The lid of a motor's connection box also houses the inverter and has to get rid of its heat. Datum: the joint face is z = 0, origin at its centre; x rearward, z up.

- Box: rim 193 x 142, gasket 1 to 4.2 mm in from the edge. M5 x 90 screws from above at (±88, ±63).
- Two 5 mm guide pins at (-86.5, ±46), held 14 mm deep.
- Power module 48 x 56.7 x 12, centred at x = -14. About 35 W leave its 38 x 50 upper face. Two M3 screws, 53 apart along x.
- Circuit board, x = -79 to 77, 126 wide, top at z = 59.7. M3 screws at x = -52 and 71, y = ±47, and at (-67, 19) and (-67, -35).
- Three 3 mm light rods at x = 82.5, y = -12, 0 and 12.
- At most 115 high.
- IP65, no fan, 40 °C room; 10,000 a year.

Heat decides the material: a plastic lid would trap the 35 W. Pressure-cast A380 gives a conducting shell with its bosses in one shot. About 0.08 m² of surface at 10 W/m²K sheds the heat at a rise near 44 K, to be tested. In the 40 °C room that makes the lid about 84 °C hot, which burns a hand at a touch. Each long side therefore gets a hot-surface sign (ISO 7010 W017), 25 mm high. It is a polyester label good for 120 °C, stuck on the flat of the wall with its centre at x = 0, z = 35.

The module bears on a pad under the roof, milled at z = 71.7, exactly its 12 mm height above the board. Its M3 holes are flat-bottomed and 6.1 deep, which leaves at least 2.3 mm of roof, so no water path opens.

Walls are 4 mm with 1° of draft. The roof is crowned, with seven shallow cross grooves. Six bosses are milled level for the board.

The cover screws run through corner columns inside the gasket line, so water could follow them. Each hole therefore has a seat at the top, 7.4 across and 2.2 deep, for an O-ring.

The guide pins' holes are finished from the joint face, so they stand square to it. A sloped pad at the rear shows the three lamps.

CAD program (CadQuery, mm):

```python
"""Inverter cover."""

import math
import cadquery as cq

STOCK = 0.6
DRAFT = math.tan(math.radians(1))
POINT = 140  # drill point
PITCH = {3: 0.5, 4: 0.7, 5: 0.8, 6: 1.0, 10: 1.5}
DRIVE_L = 193
DRIVE_W = 142
CORNER_R = 2.5
COVER_H = 77
GUIDE = (86.5, 46)
GUIDE_D = 5
GUIDE_IN = 14
GUIDE_BOSS_D = 8.6
GUIDES = [(-GUIDE[0], s * GUIDE[1]) for s in (-1, 1)]
COVER_SCREW = (88, 63)
GLAND_D = 7.4
GLAND_H = 2.2
BLEND_R = 2.5
COVER_WALL, CROWN_R = 4, 370
CROWN = [(-98, 74.4), (-58.5, 84.2), (98, 76)]  # x, z along the middle
SCALLOPS, SCALLOP_X, SCALLOP_PITCH, SCALLOP_R, SCALLOP_DEEP = 7, -37.7, 14.6, 10.5, 1.8
CORNER_PAD, EDGE_R = (81.5, 56.5), 2
DISPLAY_X = 82.5
DISPLAY_L = 16
DISPLAY_W = 90
DISPLAY_Z = 78.7
DISPLAY_SLOPE = 10
LAMPS, LAMP_D = [(DISPLAY_X, y) for y in (-12, 0, 12)], 3
MODULE_X = -14
MODULE_Z = 71.7
MODULE_PITCH = 53
MODULE, MODULE_BASE = (48, 56.7, 12), (38, 50)  # EasyPIM 2B
POWER_Z = MODULE_Z - MODULE[2]
SPACERS = [(x, y) for x in (-52, 71) for y in (-47, 47)]
POWER_PLUG = (-69, -8)
POWER_SCREWS = [(POWER_PLUG[0] + 2, POWER_PLUG[1] + s * 27) for s in (-1, 1)]


def corners(x, y):
    return [(sx * x, sy * y) for sx in (-1, 1) for sy in (-1, 1)]


MODULE_SCREWS = [(MODULE_X + s * MODULE_PITCH / 2, 0) for s in (-1, 1)]
MODULE_THREAD = 5.3
BOARD_THREAD = 8
MODULE_DRILL = MODULE_THREAD + 0.8  # flat-bottomed, under the roof


def profile(points):
    """The half section (r, z) of a round piece."""
    return cq.Workplane("XZ").polyline(points).close()


def plan(x0, x1, width, r, z=0, y=0):
    sketch = cq.Sketch().rect(x1 - x0, width).vertices().fillet(r)
    return sketch.moved(cq.Location(cq.Vector((x0 + x1) / 2, y, z)))


def loft(*plans):
    return cq.Workplane("XY").placeSketch(*plans).loft(ruled=True)


def extrude(sketch, height):
    return cq.Workplane("XY").placeSketch(sketch).extrude(height)


def cone(d0, z0, d1, z1):
    return profile([(0, z0), (d0 / 2, z0), (d1 / 2, z1), (0, z1)]).revolve()


def core_d(d):
    return round(d - PITCH[d], 1)


def drill_depth(d, thread):
    return thread + 2 * PITCH[d]


def tip(d):
    return d / 2 / math.tan(math.radians(POINT / 2))


def drilled(d, depth):
    """A blind hole from z = 0 down."""
    return profile([(0, 0), (d / 2, 0), (d / 2, -depth), (0, -depth - tip(d))]).revolve()


def tapped(d, thread):
    """A blind tapped hole from z = 0 down."""
    return drilled(core_d(d), drill_depth(d, thread)).union(cone(d, -thread, d, 0))


def end_rib(x, y, z0, z1, width):
    """A rib on the end wall, drafted from its face at z0 to its root at z1."""
    x += math.copysign(6, x)
    return loft(*[
        plan(x - 6 - r, x + 6 + r, 2 * r, r - 0.5, z, y)
        for r, z in ((width / 2, z0), (width / 2 + 0.6 * DRAFT * abs(z1 - z0), z1))
    ])


def guide_core(depth=GUIDE_IN - 2):
    """The tapered lead of a guide pin's hole, from z = 0 down."""
    return cone(GUIDE_D - 0.8 - 2 * DRAFT * depth, -depth, GUIDE_D - 0.8, 0)


def places(tool, points, z=0, down=False):
    """Copies of a tool at the points, turned over if down."""
    if down:
        tool = tool.rotate((0, 0, 0), (1, 0, 0), 180)
    return cq.Workplane("XY").newObject(
        [tool.val().moved(cq.Location(cq.Vector(x, y, z))) for x, y in points]
    )


def rim(inset, z=0):
    return plan(inset - DRIVE_L / 2, DRIVE_L / 2 - inset, DRIVE_W - 2 * inset, max(CORNER_R - inset, 2), z)


def crown_z(x):
    (x0, z0), (x1, z1) = CROWN[:2] if x < CROWN[1][0] else CROWN[1:]
    return z0 + (z1 - z0) * (x - x0) / (x1 - x0)


CROWN_AXIS_Z = CROWN[1][1] - CROWN_R


def crowned(section, angle):
    """A section in XZ, swung about the crown's axis to both sides of the middle."""
    return section.revolve(angle, (0, CROWN_AXIS_Z), (1, CROWN_AXIS_Z)).rotate(
        (0, 0, CROWN_AXIS_Z), (1, 0, CROWN_AXIS_Z), -angle / 2
    )


def above_crown(down):
    """All that lies over the cover's crowned roof, lowered by down."""
    (x0, z0), (x1, z1), (x2, z2) = [(x, z - down) for x, z in CROWN]
    section = (
        cq.Sketch()
        .segment((x0, z0), (x1, z1))
        .segment((x2, z2))
        .segment((x2, 110))
        .segment((x0, 110))
        .close()
        .assemble()
        .vertices(cq.selectors.NearestToPointSelector((x1, z1, 0)))
        .fillet(12)
    )
    return crowned(cq.Workplane("XZ").placeSketch(section), 30)


def scallop(x):
    """One of the grooves across the roof."""
    section = cq.Workplane("XZ").moveTo(x, crown_z(x) + SCALLOP_R - SCALLOP_DEEP).circle(SCALLOP_R)
    return crowned(section, 28)


def cover_block(inset):
    return loft(rim(inset - DRAFT * STOCK, -STOCK), rim(inset + DRAFT * 90, 90))


def display_plane():
    slope = math.tan(math.radians(DISPLAY_SLOPE))
    return cq.Plane(origin=(DISPLAY_X, 0, DISPLAY_Z), xDir=(1, 0, -slope), normal=(slope, 0, 1))


def module_seat(grow, z):
    """The pad over the power module's copper base."""
    half = MODULE_BASE[0] / 2 + grow
    return plan(MODULE_X - half, MODULE_X + half, MODULE_BASE[1] + 2 * grow, 3, z)


def screw_cores():
    """The cover screws' holes: the core's pin meets the cavity's, which also forms the O-ring's seat."""
    meet = COVER_H - 24
    return (
        cone(7.7, -STOCK, 5.8, meet)
        .union(cone(5.8, meet, 6.7, COVER_H - GLAND_H))
        .union(cone(GLAND_D - 0.05, COVER_H - GLAND_H, GLAND_D + 0.05, COVER_H))
    )


def inverter_cover_casting():
    x0, x1 = DISPLAY_X - DISPLAY_L / 2, DISPLAY_X + DISPLAY_L / 2

    room = cover_block(COVER_WALL)
    for x, y in corners(*COVER_SCREW):
        x, y = x + math.copysign(3, x), y + math.copysign(3, y)
        room = room.cut(loft(
            plan(x - 9.2, x + 9.2, 18.4, 6, -1, y),
            plan(x - 10.4, x + 10.4, 20.8, 7, COVER_H, y),
        ))
    room = room.cut(places(cone(GUIDE_BOSS_D, -2, GUIDE_BOSS_D + 1.6, COVER_H + 5), GUIDES))
    for x, y in GUIDES:
        room = room.cut(end_rib(x, y, -2, COVER_H + 5, COVER_WALL))
    room = (
        room.cut(places(cone(7, POWER_Z - STOCK, 8.2, COVER_H + 5), SPACERS + POWER_SCREWS))
        .cut(loft(module_seat(0, MODULE_Z - STOCK / 2), module_seat(0.7, COVER_H + 5)))
        .cut(places(cone(7.5, MODULE_Z - STOCK / 2, 8.5, COVER_H + 5), MODULE_SCREWS))
        .cut(above_crown(COVER_WALL + 1.2))
    )
    room = room.union(loft(*[
        plan(x0 + inset, x1 - inset, DISPLAY_W - 2 * inset, 2, DISPLAY_Z - down)
        for inset, down in ((2.5, 12), (3, 5))
    ]))  # cores out the display's pad

    pads = cq.Workplane("XY")
    for x, y in corners(CORNER_PAD[0] + 15, CORNER_PAD[1] + 15):
        pads = pads.union(loft(
            plan(x - 12.5, x + 12.5, 25, 3.5, COVER_H + 2, y),
            plan(x - 28, x + 28, 56, 14, COVER_H - 11, y),
        ))
    pads = pads.intersect(cover_block(0))

    display = loft(
        plan(x0 - 0.6, x1 + 0.6, DISPLAY_W + 1.2, 2.5, COVER_H - 6),
        plan(x0 + 0.2, x1 - 0.2, DISPLAY_W - 0.4, 2, COVER_H + 6),
    ).cut(cq.Workplane(display_plane()).rect(60, 200).extrude(30))

    part = cover_block(0).cut(above_crown(0)).union(pads)
    # the pads blend into the roof, the walls' round edge runs up their flanks, and their tops are flat
    part = (
        part.faces()
        .filter(lambda f: f.BoundingBox().zmin > COVER_H / 2 and f.BoundingBox().ylen > DRIVE_W / 2)
        .edges()
        .filter(
            lambda e: abs(e.Center().x) < DRIVE_L / 2 - 2
            and abs(e.Center().y) < DRIVE_W / 2 - 2
            and e.BoundingBox().ylen < DRIVE_W / 2
        )
        .fillet(BLEND_R)
    )
    part = (
        part.faces()
        .filter(lambda f: f.BoundingBox().zmin < 0)
        .edges()
        .filter(lambda e: COVER_H / 2 < e.BoundingBox().zmin < COVER_H)
        .fillet(EDGE_R)
    )
    for x, y in corners(CORNER_PAD[0] + 15, CORNER_PAD[1] + 15):
        part = part.cut(extrude(plan(x - 16, x + 16, 32, 5, COVER_H, y), 3))
    for k in range(SCALLOPS):
        part = part.cut(scallop(SCALLOP_X + k * SCALLOP_PITCH))
    return (
        part.union(display)
        .cut(room)
        .cut(places(screw_cores(), corners(*COVER_SCREW)))
        .cut(places(guide_core(), GUIDES, -STOCK, down=True))
    )


part = (
    inverter_cover_casting()
    .cut(extrude(rim(-5), -2))
    .cut(places(cone(10, POWER_Z - 1, 10, POWER_Z), SPACERS + POWER_SCREWS))
    .cut(extrude(
        plan(MODULE_X - MODULE_PITCH / 2 - 7, MODULE_X + MODULE_PITCH / 2 + 7, MODULE[1] + 4, 2, MODULE_Z), -1
    ))
    .cut(places(tapped(3, BOARD_THREAD), SPACERS + POWER_SCREWS, POWER_Z, down=True))
    .cut(places(cone(3, -MODULE_THREAD, 3, 0), MODULE_SCREWS, MODULE_Z, down=True))
    .cut(places(cone(core_d(3), -MODULE_DRILL, core_d(3), 0), MODULE_SCREWS, MODULE_Z, down=True))
    .cut(places(drilled(GUIDE_D, GUIDE_IN), GUIDES, 0, down=True))
    .cut(cq.Workplane("XY").pushPoints(LAMPS).circle(LAMP_D / 2 + 0.05).extrude(COVER_H + 15))
)

# Each long side gets a hot-surface label, 25 high, centred at x = 0, z = 35
result = part
```
